Users bolt their grippers and instruments to this piece at the end of a robot arm, and change them often.

- Tool side: ISO 9409-1-50-4-M6, with M6 threads from 45° and the 6 mm dowel at 90°.
- Arm side: a flat boss 57 mm across with a 30 mm bore, eight M3 threads on a 50 mm circle from 22.5°, and a 4 mm dowel on that circle at 270°, 5 mm proud. The boss is the datum.
- Screw heads of a camera beside it stand 1.5 mm above the boss. The tool face must be at least 5 mm above it.
- Load: 14 kg centred 100 mm before the tool face, and 54 N m about the axis.
- Indoors, handled daily. 500 a year.

The standard sets the face: 63 mm pilot, 31.5 mm recess, four M6 threads on a 50 mm circle. My choices are thickness, metal and the way it is held.

I make it 10 mm thick. That gives M6 threads 10 mm long for repeated tool changes, and lifts the tool well clear of the camera's screws. 7075-T6 holds threads better than softer aluminium. It is turned from bar, drilled, reamed and laser-marked.

The M6 threads run through to the boss, and a bare face wouldn't warn the user of it. A screw that reaches in more than 10 mm presses on the boss, leaves the tool loose and can overload the M3 screws. So the tool face is laser-marked "M6, max. 9 mm deep", which keeps a screw 1 mm off the boss. The mark stands at 0°, where 13 mm of the face are free between two M3 heads. The user's manual must say the same.

Both screw patterns share one circle, so the eight M3 screws sit between the M6 threads, with heads sunk 3.5 mm. The load's moment at the back is 137 × 0.11 = 15 N m, or about 150 N on the worst screw.

A pilot 4 mm long centres the flange in the bore. Even if the 4 mm dowel took the whole 54 N m, 2,160 N on 4 by 5 mm is 108 MPa, which the metal bears.

CAD program (CadQuery, mm):

```python
"""Tool flange. Z points to the tool, and the arm's boss, the datum, lies at Z 50.2."""

import cadquery as cq

FLANGE_OFFSET = 113.2
SEAT_PLAY = 0.02  # H7/h6: what locates the gear, a link's key pin, the cable tube or the tool
LEAD = 0.5
BREAK = 0.3
CLEARANCE = {3: 3.4}
COUNTERBORE = {3: 6}
BRANCH_Z = 53
FLANGE_FACE = FLANGE_OFFSET - BRANCH_Z
END_FRONT = 47
END_PILOT = 30
END_DOWEL = (4, 10)
CAMERA_PLATE = 3
TOOL_D, TOOL_CIRCLE, TOOL_RECESS, TOOL_DOWEL = 63, 50, (31.5, 6), 6  # ISO 9409-1-50-4-M6
CAMERA_FACE = END_FRONT + CAMERA_PLATE
FLANGE_BACK = CAMERA_FACE + 0.2


def make_tool_flange():
    """Its tool face is laser-marked "M6, max. 9 mm deep" at 0 degrees, as the M6 threads run through to the boss."""
    recess, deep = TOOL_RECESS
    thick = FLANGE_FACE - FLANGE_BACK
    pilot = (
        cq.Workplane("XY", origin=(0, 0, FLANGE_BACK - 4))
        .circle((END_PILOT - SEAT_PLAY) / 2)
        .extrude(4)
        .faces("<Z").edges().chamfer(LEAD)
    )
    flange = (
        cq.Workplane("XY", origin=(0, 0, FLANGE_BACK))
        .circle(TOOL_D / 2)
        .extrude(thick)
        .faces("<Z").edges().chamfer(BREAK)
        .faces(">Z").workplane(origin=(0, 0, FLANGE_FACE))
        .circle(recess / 2)
        .cutBlind(-deep)
        .faces(">Z").edges().chamfer(LEAD)
        .union(pilot)
    )
    return (
        flange.faces(">Z").workplane(origin=(0, 0, FLANGE_FACE))
        # tool screws
        .polarArray(TOOL_CIRCLE / 2, 45, 360, 4)
        .hole(6)
        # tool dowel
        .pushPoints([(0, TOOL_CIRCLE / 2)])
        .hole(TOOL_DOWEL)
        # flange screws
        .polarArray(TOOL_CIRCLE / 2, 22.5, 360, 8)
        .cboreHole(CLEARANCE[3], COUNTERBORE[3], 3.5)
        # dowel
        .pushPoints([(0, -TOOL_CIRCLE / 2)])
        .hole(END_DOWEL[0] + SEAT_PLAY)
    )


result = make_tool_flange()
```
